- Shields the hoses and fittings on the back of a robot's round tool from knocks against an open mould.
- Datum: centre of the tool plate's pail-side face; z points to the back.
- Supports: eight aluminium posts, 8 mm in diameter, equally spaced on a 292 mm circle, ending at z = 94.
- Hoses reach z = 65.
- Limits: nothing beyond z = 120 or outside the plate's 316 mm diameter.
- Four M6 cap screws, heads 10 mm across, at 20 mm either side of the centre line and 90 and 130 mm from the centre, must be reachable straight from the back.
- Knock: 150 N anywhere. Low weight counts, as the tool swings.
- 40 a year.

A hoop on the posts' own circle protects the hoses while leaving the back open for tools. Rolled from 14 mm round rod, it measures 278 mm inside. The outermost screw head reaches 136.5 mm from the centre, so a key passes straight through with 2.5 mm to spare.

Centred at z = 96, the hoop spans 89 to 103 mm, well above the hoses.

Aluminium 6061 is light and welds to the posts. Between two posts the span is 112 mm, and 150 N at its middle gives at most 4.2 N m, or 16 MPa. Even rod softened by welding bears that, so the hoop's butt weld can lie midway between two posts, away from their sockets.

Eight sockets, 8.1 mm across and 5 mm deep, are drilled in a jig after rolling. They locate the posts for welding and leave 6.6 mm of rod behind the drill's point.

The model, in build123d:

```python
"""Guard ring. A hoop of round rod, butt welded. The origin here is the hoop's centre, which lies at z = 96 from the brief's datum."""

from functools import cache
from math import cos, radians, sin, tan
from build123d import *

RIGHT = (1, 0, 0)
BACK = (0, 1, 0)
UP = (0, 0, 1)
DOWN = (0, 0, -1)
POSTS = 8
POST_CIRCLE = 292
GUARD_POST_D = 8
GUARD_ROD = 14
POST_SOCKET = 5


def frame(origin, z=UP, x=None):
    """A place whose z, and x if it matters, point the given ways."""
    return Plane(origin=origin, z_dir=z, x_dir=x or (BACK if abs(z[0]) > 0.5 else RIGHT)).location


def polar(radius, angle):
    return radius * cos(radians(angle)), radius * sin(radians(angle))


RING_SEAM = 180 / POSTS
POST_POINTS = [polar(POST_CIRCLE / 2, 360 * k / POSTS) for k in range(POSTS)]


def shape(plane, *corners):
    """A polygon of corners (x, y) or (x, y, radius)."""
    with BuildSketch(plane) as sketch:
        Polygon(*[c[:2] for c in corners], align=None)
        for x, y, radius in (c for c in corners if len(c) == 3):
            fillet(sketch.vertices().sort_by_distance((x, y, 0))[0], radius)
    return sketch.sketch


def turned(*corners):
    """Adds a body of revolution about z, from corners (diameter, z) or (diameter, z, radius)."""
    revolve(shape(Plane.XZ, *[(d / 2, *rest) for d, *rest in corners]), Axis.Z)


@cache
def hole_form(*corners):
    """The room that a stepped hole takes, from corners (diameter, depth)."""
    with BuildPart() as form:
        turned((0, -corners[0][1]), *[(d, -depth) for d, depth in corners], *([(0, -corners[-1][1])] if corners[-1][0] else []))
    return form.part


def holes(places, *corners):
    with Locations(*places):
        add(hole_form(*corners), mode=Mode.SUBTRACT)


def drill_point(d):
    return d / 2 / tan(radians(59))


with BuildPart() as ring:
    with BuildSketch(Plane((*polar(POST_CIRCLE / 2, RING_SEAM), 0), x_dir=DOWN, z_dir=(*polar(1, RING_SEAM + 90), 0))):
        Circle(GUARD_ROD / 2)
    revolve(axis=Axis.Z)
    d = GUARD_POST_D + 0.1
    holes([frame((x, y, -GUARD_ROD / 2), DOWN) for x, y in POST_POINTS], (d, -1), (d, POST_SOCKET), (0, POST_SOCKET + drill_point(d)))

result = ring.part
```
